Two 4 mm air tubes and a 6 mm vacuum tube come down one side of the cylinder in a robot's wrist, and would catch on the mould if left open. The part asked for here shields them and carries the outlet for the suction tool. From the middle of the cylinder's side, at its lower end: the side is 62 mm wide and 113 mm high, with two M3 threads, 8 mm deep, 56 mm up and 15 mm to either side. Tube elbows stand out 15 mm, at 30 mm up in the middle and at 84 mm up, 6.5 mm to the rear. The tubes enter from above. The outlet is an M8 bulkhead coupling that points down, 9 mm out and 7.5 mm to the front, with a nut 13 mm across flats inside. 300 a year.

The shape is a shallow box, open toward the cylinder and at the top, where the tubes come in. It stands out 19 mm with 2 mm walls, so the elbows have 2 mm to spare inside. The width of 40 mm spans the two screws, and the two tubes that run further down pass between them. The two upright outer edges are rounded 3 mm, so that they slide off what they touch. The outer edges of the floor and of the open top are still square, and they lead as the arm moves down into the mould and up again: before the part is printed, they must be rounded too, by 3 mm at the floor and 1 mm at the top's thin wall.

The floor is 6 mm thick, because the tool's hose pulls at the coupling in it, and lies just below the cylinder's end. Two 7 mm posts run from the outer wall to the cylinder, so that the M3 screws clamp solid material and don't bend the wall.

The coupling's hole runs down while the box and its posts open sideways, so a mould would need a side core. For 300 a year I print it in PA12 and pay for no tool.

The part in OpenSCAD (millimetres):

```openscad
// Hose cover. On the wrist cylinder's side, from its lower end. The tool's vacuum coupling sits in its floor.

$fn = 96;
eps = 0.01;

// ISO 273 medium
CLEAR_3 = 3.4;
CLEAR_8 = 9;

WRIST_CYLINDER_LENGTH = 113;
HOSE_COVER_D = 19;
HOSE_COVER_W = 40;
HOSE_COVER_WALL = 2;
HOSE_COVER_SCREWS = [[-15, 56], [15, 56]];  // y, z
VACUUM_AT = [9, -7.5];

wall = HOSE_COVER_WALL;
half = HOSE_COVER_W / 2;
floor_thickness = 6;
corner_radius = 3;
post_d = 7;
top = WRIST_CYLINDER_LENGTH - 1;

module outline() {
    hull() {
        translate([0, -half])
            square([HOSE_COVER_D - corner_radius, HOSE_COVER_W]);
        for (side = [-1, 1])
            translate([HOSE_COVER_D - corner_radius, side * (half - corner_radius)])
                circle(corner_radius);
    }
}

module shell() {
    difference() {
        translate([0, 0, -floor_thickness])
            linear_extrude(top + floor_thickness)
                outline();
        translate([-eps, -(half - wall), 0])
            cube([HOSE_COVER_D - wall + eps, 2 * (half - wall), WRIST_CYLINDER_LENGTH]);
    }
}

// Cylinders along x at the cover's screws
module screw_rods(d, start, end) {
    for (p = HOSE_COVER_SCREWS)
        translate([start, p[0], p[1]])
            rotate([0, 90, 0])
                cylinder(d = d, h = end - start);
}

difference() {
    union() {
        shell();
        screw_rods(post_d, 0, HOSE_COVER_D - 1);
    }
    screw_rods(CLEAR_3, -eps, HOSE_COVER_D + eps);
    translate([VACUUM_AT[0], VACUUM_AT[1], -floor_thickness - eps])
        cylinder(d = CLEAR_8, h = floor_thickness + 2 * eps);
}
```
